Two of these stand upright in each survey drone's fuselage, 90 mm to either side of the centre, so 120 a year. They carry the wing tubes and the avionics deck between two frames. Origin: the front frame's rear face, at the deck's underside; y aft, z up, in mm.

- Frames 296 apart, each 4 thick, with a 4 × 20 slot centred at z 10.
- Wing tubes: 30 diameter at (96, 65); oval 16 × 14 at (219, 56), long axis fore and aft, tilted 3 degrees nose up.
- Deck: 4 thick, with 40 wide tabs centred at y 54 and 234.
- Wing leads cross at (169, 59) in a band 44 wide.
- A stiff 8.5 lead crosses near (42, 46), bending down.
- Skin underside at z 82, 87, 69 and 52, for y 0, 96, 234 and 296.
- Loads: 300 N of lift; or 360 N up on one tube and down on the other.

All the loads lie in the plate's own plane, so flat 4 mm plywood from the laser serves, with tabs and slots that locate everything for gluing. At the smaller tube, the worse one, 360 N bears on 16 × 4 mm: 6 MPa.

Tabs 20 mm high at both ends fill the frames' slots. Two slots of 40.15 × 4.15 mm take the deck. The tube holes have 0.09 mm a side for glue, and the oval one is turned by the 3 degrees.

The top edge follows the skin's fall but stays under it, with 3.7 mm of wood over the large tube. Between the tubes it dips to z 46 over a width of 54 mm, so the wing leads pass above it. A 40 mm hole lets the stiff lead bend as it goes through. A 130 × 18 mm slot lies below the dip.

CAD program (OpenSCAD, mm):

```openscad
// Side plate. The brief's origin lies at y 16, z -60 here.

$fn = 96;

INCIDENCE = 3;
BOND = 0.15;  // glue line
SEAM = 0.09;  // glue line round the wing tubes, a side
PLY = 4;
MAIN_FRAME_Y = 12;
REAR_FRAME_Y = 312;
TAB = 20;
DECK_Z = -60;
SIDE_TAB_Z = -50;
DECK_TAB_YS = [70, 250];
MAIN_SPAR = [112, 10.5];  // y, z
MAIN_SPAR_OUTER = 30;
REAR_SPAR = [235, 8.5];  // y, z
REAR_SPAR_OUTER = 14;
SOCKET_FLOAT = 2;  // the rear socket is so much wider fore and aft, so that the spars' spacing may differ from the sockets'

front = MAIN_FRAME_Y + PLY;
back = REAR_FRAME_Y;

// A slot with round ends, by its overall length and width
module slot(length, width) {
    hull()
        for (side = [-1, 1])
            translate([side * (length - width) / 2, 0])
                circle(d = width);
}

// The sections of the joiners' sockets, tilted with the wing: x runs aft
module sockets(grow = 0) {
    rotate(-INCIDENCE) {
        translate(MAIN_SPAR)
            circle(d = MAIN_SPAR_OUTER + 2 * grow);
        translate(REAR_SPAR)
            slot(REAR_SPAR_OUTER + SOCKET_FLOAT + 2 * grow, REAR_SPAR_OUTER + 2 * grow);
    }
}

// The plate's outline: x runs aft, y up
module outline() {
    polygon([
        [front, -72], [back, -72], [back, -24], [250, 5], [222, 8], [212, -14],
        [158, -14], [140, 14], [122, 23], [100, 24], [front, 12]
    ]);
    translate([(front + back) / 2, SIDE_TAB_Z])
        square([back - front + 2 * PLY, TAB], center = true);
}

// Carries the spar sockets and the deck between the main and rear frames
module plate() {
    rotate([90, 0, 90])
        linear_extrude(height = PLY, center = true)
            difference() {
                outline();
                for (y = DECK_TAB_YS)
                    translate([y, DECK_Z + PLY / 2])
                        square([2 * TAB + BOND, PLY + BOND], center = true);
                sockets(SEAM);
                translate([58, -22])
                    circle(r = 20);
                translate([185, -35])
                    slot(130, 18);
            }
}

plate();
```
